- Closes the neck of a robot pet, so that fur fibres stay out of its joint. Needed: 20,000 a year.
- y runs rearward along the twist axis.
- Head lining: outside 85.5 × 69.5, corners 24.75, ends at y −27. Body lining: 91.5 × 69.5, starts at y −8. The piece is sewn on both.
- Padding begins ahead of y −40 and behind y 2.
- Hard shells end at y −18 and −10, their edges rounded by 8. Above and below the axis the back of the head's shell leans forward by 25°, to y −34 at top and bottom, so a nod doesn't shut the gap.
- Between the shells, the neck stays within 17 of the axis, or 19 ahead of y −16.5.
- The head twists 40° each way and nods up to 25° about y −30. Its edge then shifts up to 31 sideways, and the gap opens by 14.
- Small servos move it, so the piece must not pull.

The motion sets the length of cloth. Sewn 4 in from its ends, a sleeve from y −40 to 2 spans 34 between seams. At full twist and nod it must span √((34 + 14)² + 31²) = 57. A plain sleeve would have to stretch by two thirds, and the servos would feel it.

So it has one pleat, 16 deep, which adds 27 and makes 61. The pleat sinks inward into the neck's gap, where there is room. It is 9 wide at the mouth, between the rounded shell edges, and 3 at the bottom, between the shells. At rest its fold lies more than 18 from the axis, clear of the neck. Where a nod closes the gap, the seams come 15 closer; if all that loose cloth sinks inward, the fold lies 8 deeper, 11 from the axis, and can rub on the neck. Nod a first sample both ways to see that it doesn't catch.

The cloth is a stretch mesh, 0.5 thick, drawn over a form and set, so the pleat falls back into place after each movement. The sleeve widens from the head's section to the body's ahead of the pleat.

The way round the pleat's bottom is only 179, and round its mouth 280. Smooth cloth would have to stretch round by up to half to give out its slack, and the servos would feel that too. So the bottom keeps the full 280 of cloth, with the surplus 100 in 80 small gathers. They stand 0.7 in and out of the cloth's own surface, across the bottom as well as on both flanks, and run out toward the mouth. A smooth strip across the bottom would hold the pleat like a hoop. The gathers clear the neck by 1 at the bottom and by 0.3 ahead of y −16.5, and the shells by 1.9, or 0.5 at their rounded edges. Where a gather makes the pleat shallower, it adds only 24; that makes 58, still more than the 57 needed. A thread draws the gathers in while the cloth is set. It is then pulled out, as it would hold the pleat shut.

CAD program (build123d, mm):

```python
"""Neck gusset."""

import math
from build123d import *

PLEAT_Y = -14
LINING_T = 0.75
GUSSET_T = 0.5
GUSSET_LAP = 4
HEAD_WADDING_Y = (-64, -40)
BODY_WADDING_Y = (2, 74)
GUSSET_PLEAT, GUSSET_MOUTH, GUSSET_BIGHT = 16, 9, 3  # its pleat sinks into the neck's gap and gives 27 of slack
GATHER_STEPS = 40  # round a quarter of the sleeve; two steps make a gather
AXIS_Z = 38
CORE_H = 68
CORE_R = 24
BODY_W = 90
HEAD_W = 84


def tan(degrees):
    return math.tan(math.radians(degrees))


def gusset_ring(thick, y, wide, sunk, mitre):
    """Points at even steps round one row of the sleeve. Where it sinks, they stand in and out by turns, so that the cloth keeps its full girth."""
    x, z, r = wide / 2 - CORE_R, CORE_H / 2 - CORE_R, CORE_R + LINING_T - sunk
    arc = r * math.pi / 2
    stride = (x + z + arc) / GATHER_STEPS
    full = stride + sunk * math.pi / 2 / GATHER_STEPS  # a step of cloth, as long as at the mouth
    gather = math.sqrt(full ** 2 - stride ** 2)
    quarter = []
    for k in range(GATHER_STEPS + 1):
        past = k * stride - z  # how far beyond the straight side
        turn = min(max(past, 0), arc) / r
        out = thick * full / stride + (k % 2 - 0.5) * gather
        quarter.append((x + (r + out) * math.cos(turn) - max(past - arc, 0), y + mitre * out, z + min(past, 0) + (r + out) * math.sin(turn)))
    half = quarter[:-1] + [(-a, b, c) for a, b, c in quarter[:0:-1]]
    return [(a, b, AXIS_Z + c) for a, b, c in half + [(-a, b, -c) for a, b, c in half]]


def gusset_rings(thick):
    """A sleeve that laps both linings and folds into the gap between them; its outside if thick, or else its inside.
    Gathers keep the mouth's full girth of cloth down both flanks and across the pleat's bottom."""
    y0, y1 = HEAD_WADDING_Y[1], BODY_WADDING_Y[0]
    mitre = tan(math.degrees(math.atan2(2 * GUSSET_PLEAT, GUSSET_MOUTH - GUSSET_BIGHT)) / 2)  # shift along y for each mm out, so that flanks and bottom move alike
    # The row at a quarter of the depth keeps the girth between mouth and bottom within 3% too
    flank = [((GUSSET_MOUTH - share * (GUSSET_MOUTH - GUSSET_BIGHT)) / 2, share * GUSSET_PLEAT) for share in (0, 0.25, 1)]
    rows = [(y0, HEAD_W, 0, 0), (y0 + GUSSET_LAP, HEAD_W, 0, 0), *[(PLEAT_Y - off, BODY_W, sunk, mitre) for off, sunk in flank],
            *[(PLEAT_Y + off, BODY_W, sunk, -mitre) for off, sunk in flank[::-1]], (y1, BODY_W, 0, 0)]
    return [gusset_ring(thick, *row) for row in rows]


def skin(rings):
    """Facets from each ring to the next."""
    return [facet for a, b in zip(rings, rings[1:]) for k in range(len(a)) for facet in ((b[k], a[k], a[k - 1]), (b[k - 1], b[k], a[k - 1]))]


outside, inside = gusset_rings(GUSSET_T), gusset_rings(0)
facets = skin(outside) + [facet[::-1] for facet in skin(inside)] + skin([outside[-1], inside[-1]]) + skin([inside[0], outside[0]])

with BuildPart() as gusset:
    add(Solid(Shell([Face(Wire.make_polygon(facet)) for facet in facets])), clean=False)

result = gusset.part
```
